- One of two wheels, side by side, that turn a rubber track round the tip of a robot's climbing arm.
- Track: 58 mm wide, 40 mm pitch, nine pitches to a turn, so its cords run at radius 57.3. Rubber reaches 3.6 inside the cords; round drive ribs of radius 5 are centred 2.5 inside them.
- Guide lugs 14 wide pass between the wheels and need a gap of 16.
- Datum: the wheel's outer face, flush with the track's edge. The arm's frame begins 24 behind it.
- Two bearings 17 × 30 × 7, with a 4 mm spacer between their inner rings.
- A cap of 32 mm, 3 thick, with a screw head 4.4 high, holds the bearings. A fixed plate edge passes 9 from the datum.
- Worst load 0.92 kN on one wheel; grit and water.
- Production: 480 a year.

Half of what the 58 mm track leaves beside the 16 mm gap is 21 mm, and that is the wheel's width. It is turned from 6061-T6 to 107.4 mm, where the rubber lies. Nine milled notches of radius 6 take the ribs with 1 mm of play at the sides and 0.6 at the floor.

The bearings sit against both sides of a 4 mm shoulder, level with the spacer. Their seats start 3 mm below the outer face, so the cap lies flush and only the screw head stands out. It passes the plate edge with 4.6 mm to spare; an unsunk cap would leave 1.6.

Eighteen spokes, 3 mm wide and 8 deep, join hub and rim, and windows between them let grit out. Behind the spokes the wheel is recessed to save mass. There the rim is only 2.2 mm thick under the notches, which is the place to watch in a load test.

The model, in FreeCAD:

```python
"""Tip wheel."""

import FreeCAD as App
import Part
from FreeCAD import Vector
from math import asin, cos, degrees, pi, radians, sin

EDGE = 0.5  # lead-in chamfer
SEAT = 0.02
WHEEL_BEARING = (17, 30, 7)
TRACK_PITCH, TIP_TEETH = 40, 9
TIP_CORD_R = TIP_TEETH * TRACK_PITCH / (2 * pi)
BAND_IN = 3.6
NOTCH_R = 6
NOTCH_IN = 2.1
GUIDE_W = 16
TIP_R = TIP_CORD_R - BAND_IN
FLIPPER_W = 58
DISC_W = (FLIPPER_W - GUIDE_W) / 2
SPOKE_DEEP = 8
WHEEL_HUB_D, WHEEL_SHOULDER_D, WHEEL_SPACER = 38, 27, (17.2, 20, 4)
WHEEL_HUB_L = 2 * WHEEL_BEARING[2] + WHEEL_SPACER[2]
WINDOW_R = 2.1
TIP_SPOKES, TIP_SPOKE_T, TIP_RIM_ID, TIP_HUB_D, TIP_SINK, TIP_SINK_D = 18, 3, 94, 46, 3, 38


def polar(r, angle, z=0):
    return Vector(r * cos(radians(angle)), r * sin(radians(angle)), z)


def half_section(*corners):
    """The section of a turned piece from its corners: (diameter, z), or (diameter, z, chamfer)."""
    points, plain = [], [Vector(c[0] / 2, 0, c[1]) for c in corners]
    for i, corner in enumerate(corners):
        beside = (plain[i - 1], plain[(i + 1) % len(plain)])
        points += [plain[i] + (p - plain[i]).normalize() * corner[2] for p in beside] if len(corner) > 2 else [plain[i]]
    return Part.Face(Part.makePolygon(points + [points[0]]))


def idler_section(r, rim_id, sink):
    """A wheel on two bearings, which lie against the two sides of a shoulder; its outer face is at z = 0."""
    bore, width, back = WHEEL_BEARING[1] - SEAT, WHEEL_BEARING[2], -sink - WHEEL_HUB_L
    return half_section((2 * r, 0, 1), (2 * r, -DISC_W, 1), (rim_id, -DISC_W), (rim_id, -SPOKE_DEEP), (WHEEL_HUB_D, -SPOKE_DEEP), (WHEEL_HUB_D, back),
                        (bore, back, EDGE), (bore, back + width), (WHEEL_SHOULDER_D, back + width), (WHEEL_SHOULDER_D, -sink - width), (bore, -sink - width), (bore, -sink, EDGE),
                        (TIP_SINK_D, -sink), (TIP_SINK_D, 0))


def notches(cord_r, teeth, z0, z1):
    return [Part.makeCylinder(NOTCH_R, z1 - z0, polar(cord_r - NOTCH_IN, 360 * i / teeth, z0)) for i in range(teeth)]


def window_face():
    """A window between two spokes with all its corners rounded to a cutter's radius."""
    r_in, r_out = TIP_HUB_D / 2, TIP_RIM_ID / 2 - 0.5
    pitch = 360 / TIP_SPOKES
    side = TIP_SPOKE_T / 2

    # centres of the two corner rounds beside the first spoke
    a_in = degrees(asin((side + WINDOW_R) / (r_in + WINDOW_R)))
    a_out = degrees(asin((side + WINDOW_R) / (r_out - WINDOW_R)))
    c_in, c_out = polar(r_in + WINDOW_R, a_in), polar(r_out - WINDOW_R, a_out)

    start, end = Vector(c_in.x, side, 0), Vector(c_out.x, side, 0)
    half = [
        Part.Arc(polar(r_in, a_in), c_in + polar(WINDOW_R, (a_in + 450) / 2), start).toShape(),
        Part.LineSegment(start, end).toShape(),
        Part.Arc(end, c_out + polar(WINDOW_R, (a_out - 90) / 2), polar(r_out, a_out)).toShape(),
    ]
    other_half = [e.mirror(Vector(0, 0, 0), polar(1, pitch / 2 + 90)) for e in reversed(half)]
    inner, outer = [Part.Arc(polar(r, a), polar(r, pitch / 2), polar(r, pitch - a)).toShape()
                    for r, a in ((r_in, a_in), (r_out, a_out))]
    return Part.Face(Part.Wire(half + [outer] + other_half + [inner]))


def make_tip_wheel():
    axis = Vector(0, 0, 1)
    window = window_face().extrude(Vector(0, 0, -SPOKE_DEEP))
    windows = [window.rotated(Vector(0, 0, 0), axis, 360 * i / TIP_SPOKES) for i in range(TIP_SPOKES)]
    wheel = idler_section(TIP_R, TIP_RIM_ID, TIP_SINK).revolve(Vector(0, 0, 0), axis, 360)
    wheel = wheel.cut(notches(TIP_CORD_R, TIP_TEETH, -DISC_W, 0))
    return wheel.cut(windows).removeSplitter()


result = make_tip_wheel()
Part.show(result)
```
